- This part closes the base of a desktop robot and carries the hinge of its screen. Datum: centre of the base on the desk, y to the rear.
- Housing below: rim at z = 27.5, 45.65 x 55.25 mm outside with corners of radius 5.93 mm, 42.05 x 51.65 mm inside with corners of radius 4.13 mm. Its threaded bosses end at z = 19.5, at (±17.4, ±20.5), for M2 x 16 screws.
- Hinge foot: stands at z = 32, centred on (0, -9.5), with a key 10 x 3 mm reaching 5 mm down and two 1.7 mm tapping screws at x = ±10.2.
- The hinge axis is 7.4 mm above the foot's seat. The worst load there is 25 N, with 72 N mm of friction.
- A ribbon 9 mm wide enters just ahead of the foot.
- Plugs at 2.54 mm pitch come down from above: 5 x 2 ways at (0, 22.3), and 1 x 4 ways, lengthwise in y, at (8.7, 10.4).
- 3,000 needed yearly; opened now and then for service.

The hinge puts 25 N x 7.4 mm + 72 N mm = 257 N mm into a thin roof, so most of the shape serves the foot. Its key drops into a socket with 1.7 mm walls. Four crush ribs inside bite 0.04 mm and take up the play. Two stiffeners, 32 mm long, spread the moment along the 2 mm roof.

The part is moulded in ABS, with a 1.2 mm chamfer round the top. Four long bosses reach down to meet the housing's bosses at z = 19.5. The screws therefore clamp boss on boss and do not bend the roof. Brass sleeves in their tops take the screw heads and stand 0.2 mm proud.

Eight ribs reach 1.5 mm below the seam and centre the lid with 0.1 mm of play. The plug openings, 13.4 x 5.7 and 3.15 x 12 mm, leave at least 0.3 mm a side. The ribbon's slot is 23 x 4.8 mm.

The part in CadQuery (millimetres):

```python
"""Lid."""

from math import radians, tan
import cadquery as cq

DRAFT = 1
RIB_DRAFT = 0.5
PLAY = 0.1  # between mouldings that locate each other
ROOT_R = 0.45  # where an inner wall meets its floor
LEAD_IN = 0.3
PEG_Z = 17.5
BASE_W, BASE_D, BASE_R, BASE_WALL = 46.2, 55.8, 6.2, 1.8  # at the housing's parting level, z = PEG_Z
SEAM_Z, PARTING_STEP = 27.5, 0.1
SEAM_IN = PARTING_STEP + (SEAM_Z - PEG_Z) * tan(radians(DRAFT))
LID_SCREW_X, LID_SCREW_Y = 17.4, 20.5
LID_SCREWS = [(sx * LID_SCREW_X, sy * LID_SCREW_Y) for sy in (-1, 1) for sx in (-1, 1)]
LID_BOSS_D, LID_BOSS_Z = 5.4, 19.5  # the bosses of tub and lid meet at this height
RIB = 1.1
LID_Z, LID_WALL, LID_CHAMFER = 32, 2, 1.2
RIBBON_SLOT = (0, -17, 23, 4.8)  # x, y, width, depth
MOTOR_PORT = (0, 22.3, 13.4, 5.7)  # both ports pass a plug of 2.54 pitch with 0.3 a side
SENSOR_PORT = (8.7, 10.4, 3.15, 12)
SLEEVE_TOP = LID_Z + 0.2
LID_RIB_AT = 12.6
FOOT_BOSS_H, SOCKET_WALL, STIFFENER_LENGTH = 3.3, 1.7, 32
M2 = 2
INSERT_D = 3.5
INSERT_LENGTH = 3
INSERT_BAND = 0.4
INSERT_HOLE = 3.2  # the knurl melts 0.15 deep into its wall
TAPPING_PILOT = 1.35
TAPPING_BOSS_D = 3.8
FOLD_Y = -9.5
FOOT_WEB = 3
FOOT_SCREW_X = 10.2
FOOT_KEY = (10, FOOT_WEB, 5)  # leads the hinge's moment into the lid
CRUSH_R, CRUSH_BITE = 0.4, 0.04  # ribs that take up the key's play


def cone(bottom_r, top_r, height, z):
    """An upright cone on the z axis, with its bottom at z."""
    return cq.Workplane(obj=cq.Solid.makeCone(bottom_r, top_r, height, cq.Vector(0, 0, z)))


def lead_in(d, z):
    """The chamfered mouth of a hole that runs down from z."""
    return cone(d / 2, d / 2 + LEAD_IN, LEAD_IN, z - LEAD_IN)


def insert_outline():
    """A heat-set insert as it lies in its hole: the first band in a counterbore, the rest at the root of its knurl"""
    band = cq.Workplane("XY").circle(INSERT_D / 2).extrude(-INSERT_BAND)
    return cq.Workplane("XY").circle(INSERT_HOLE / 2).extrude(-INSERT_LENGTH).union(band)


def rounded_rect(width, depth, radius):
    return cq.Sketch().rect(width, depth).vertices().fillet(radius)


def base_outline(inset):
    return rounded_rect(BASE_W - 2 * inset, BASE_D - 2 * inset, BASE_R - inset)


def drafted_block(width, depth, height, draft):
    """A block from z = 0 to height, width by depth at z = 0, that widens upwards."""
    grow = 2 * height * tan(radians(draft))
    return (
        cq.Workplane("XY")
        .rect(width, depth)
        .workplane(offset=height)
        .rect(width + grow, depth + grow)
        .loft(combine=True)
    )


sleeve_seat = insert_outline()
roof = LID_Z - LID_WALL
lid = (
    cq.Workplane("XY", origin=(0, 0, SEAM_Z))
    .placeSketch(base_outline(SEAM_IN))
    .extrude(LID_Z - SEAM_Z, taper=DRAFT)
    .faces(">Z")
    .edges()
    .chamfer(LID_CHAMFER)
)

# Hollow, with eight ribs that lead it into the tub
hollow = (
    cq.Workplane("XY", origin=(0, 0, SEAM_Z))
    .placeSketch(base_outline(BASE_WALL + SEAM_IN))
    .extrude(roof - SEAM_Z, taper=DRAFT)
    .faces(">Z")
    .edges()
    .fillet(ROOT_R)
)
lid = lid.cut(hollow)
for turn, reach in ((0, BASE_W / 2), (90, BASE_D / 2), (180, BASE_W / 2), (270, BASE_D / 2)):
    wall = reach - SEAM_IN - BASE_WALL
    for along in (-LID_RIB_AT, LID_RIB_AT):
        rib = (
            cq.Workplane("XZ")
            .workplane(offset=along)
            .polyline([
                (wall, roof), (wall - 1.8, roof), (wall - 1.5, SEAM_Z - 1.5), (wall - 0.5, SEAM_Z - 1.5),
                (wall - PLAY, SEAM_Z - 0.8), (wall - PLAY, SEAM_Z), (wall, SEAM_Z),
            ])
            .close()
            .extrude(RIB / 2, both=True)
        )
        lid = lid.union(rib.rotate((0, 0, 0), (0, 0, 1), turn))

# Four long bosses, each with a seat for its brass sleeve
boss = cone(LID_BOSS_D / 2 - 0.2, LID_BOSS_D / 2, roof - LID_BOSS_Z, LID_BOSS_Z)
bore = cone(M2 / 2 + 0.35, M2 / 2 + 0.2, LID_Z - LID_BOSS_Z, LID_BOSS_Z)
for x, y in LID_SCREWS:
    lid = (
        lid.union(boss.translate((x, y, 0)))
        .cut(bore.translate((x, y, 0)))
        .cut(sleeve_seat.translate((x, y, SLEEVE_TOP)))
    )

# Seat of the hinge foot: two screw bosses, and a socket for its key, with four crush ribs inside and two stiffeners
foot_boss = cone(TAPPING_BOSS_D / 2 - 0.05, TAPPING_BOSS_D / 2, FOOT_BOSS_H, roof - FOOT_BOSS_H)
pilot = cone(TAPPING_PILOT / 2 - 0.03, TAPPING_PILOT / 2 + 0.03, LID_WALL + FOOT_BOSS_H, roof - FOOT_BOSS_H)
for s in (-1, 1):
    at = (s * FOOT_SCREW_X, FOLD_Y, 0)
    lid = (
        lid.union(foot_boss.translate(at))
        .cut(pilot.translate(at))
        .cut(lead_in(TAPPING_PILOT, LID_Z).translate(at))
    )

socket_w, socket_d = FOOT_KEY[0] + 2 * PLAY, FOOT_KEY[1] + 2 * PLAY
socket_z, socket_h = LID_Z - FOOT_KEY[2], FOOT_KEY[2] - LID_WALL
outer_w, outer_d = socket_w + 2 * SOCKET_WALL, socket_d + 2 * SOCKET_WALL
grow = socket_h * tan(radians(RIB_DRAFT))
socket = (
    cq.Workplane("XY")
    .placeSketch(
        rounded_rect(outer_w, outer_d, SOCKET_WALL),
        rounded_rect(outer_w + 2 * grow, outer_d + 2 * grow, SOCKET_WALL + grow).moved(
            cq.Location(cq.Vector(0, 0, socket_h))
        ),
    )
    .loft()
)
lid = lid.union(socket.translate((0, FOLD_Y, socket_z)))

stiffener = drafted_block(RIB, STIFFENER_LENGTH, socket_h, RIB_DRAFT + 0.1)
stiffener_y = RIBBON_SLOT[1] + RIBBON_SLOT[3] / 2 + 0.2 + STIFFENER_LENGTH / 2
for s in (-1, 1):
    lid = lid.union(stiffener.translate((s * FOOT_KEY[0] / 4, stiffener_y, socket_z)))

key_hole = drafted_block(socket_w, socket_d, -FOOT_KEY[2], RIB_DRAFT + 0.1)
crush_rib = cone(CRUSH_R + FOOT_KEY[2] * tan(radians(RIB_DRAFT + 0.1)), CRUSH_R, FOOT_KEY[2], -FOOT_KEY[2])
for sx in (-1, 1):
    for sy in (-1, 1):
        key_hole = key_hole.cut(
            crush_rib.translate((sx * FOOT_KEY[0] / 4, sy * (FOOT_KEY[1] / 2 + CRUSH_R - CRUSH_BITE), 0))
        )
lid = lid.cut(key_hole.translate((0, FOLD_Y, LID_Z)))

# Openings for the ribbon and the two pin sockets
for x, y, width, depth in (RIBBON_SLOT, MOTOR_PORT, SENSOR_PORT):
    lid = lid.cut(cq.Workplane("XY", origin=(x, y, LID_Z)).rect(width, depth).extrude(-LID_WALL))

result = lid
```
